This is the middle board of a stool's three-board wooden seat. The grain runs along the seat. Positions are from the seat's centre.

- The seat is 465 mm long and 280 mm wide. Two outer boards are glued to this one's long edges, complete the width and take on its thickness and edge profile.
- Two cross battens, each 45 mm wide, lie under the seat, centred 113.3 mm to either side along it. Only this board is glued to them.
- Leg sockets pass through the outer boards and the battens under them, starting 74 mm from the centreline. The legs' tenons are glued in both. Keep the glue lines well clear.
- Load: 1,300 N downward, as near as 100 mm to an end. Assume that this board may have to carry it alone.
- The whole seat must weigh under 1.6 kg.
- Heated homes, dry in winter and damp in summer; wiped with a damp cloth.
- People lift the stool by the seat's rim.
- 3,000 a year.

The width settles how much of the seat is glued to the battens. Oak moves about 1.5% across its grain in a year, so a board 75 mm wide shifts 1.1 mm against them, where the full 280 mm would shift 4.2 mm. It also puts the glue lines 36 mm from the sockets. The battens still fight more of the seat than this board: the leg tenons tie the outer boards to them too, and hold about 170 mm of the width, which would move 2.6 mm. A dry winter therefore strains the boards and glue lines between the legs, and a narrower centre board would not cure that.

Thickness is a balance of weight and strength. At 16 mm the whole seat is 1.56 kg before its edges are cut back; at 20 mm it would be 1.95 kg. Midway between the battens the load gives 1,300 x 227 / 4 = 74 N m, or 23 MPa on this board alone, against about 90 MPa for oak.

Each end is bevelled underneath at 30°, 9 mm high, which leaves a 7 mm edge and a hold for fingers. The top edge has a 2 mm radius. The board is jointed straight and square for gluing, then planed and routed with its neighbours as one panel, so the surfaces run through. Oil finishes it.

The part in CadQuery (millimetres):

```python
"""Centre seat board."""

from math import radians, tan
import cadquery as cq

SEAT_L = 465
SEAT_T = 16
CENTRE_BOARD_W = 75  # the battens are glued to this board only; the tenons hold 170 of the width, and both sides move freely beyond them
TOP_EDGE_R, RIM_R = 2, 4
BEVEL_H, BEVEL_SLOPE = 9, 30  # the rim is cut back underneath
BEVEL_W = BEVEL_H / tan(radians(BEVEL_SLOPE))

board = (
    cq.Workplane("XZ")
    .polyline([
        (-SEAT_L / 2 + BEVEL_W, 0),
        (SEAT_L / 2 - BEVEL_W, 0),
        (SEAT_L / 2, BEVEL_H),
        (SEAT_L / 2, SEAT_T),
        (-SEAT_L / 2, SEAT_T),
        (-SEAT_L / 2, BEVEL_H),
    ])
    .close()
    .extrude(CENTRE_BOARD_W / 2, both=True)
)
board = board.edges("|Y").edges(">>Z[1]").fillet(RIM_R)
board = board.edges("|Y").edges(">Z").fillet(TOP_EDGE_R)

result = board
```
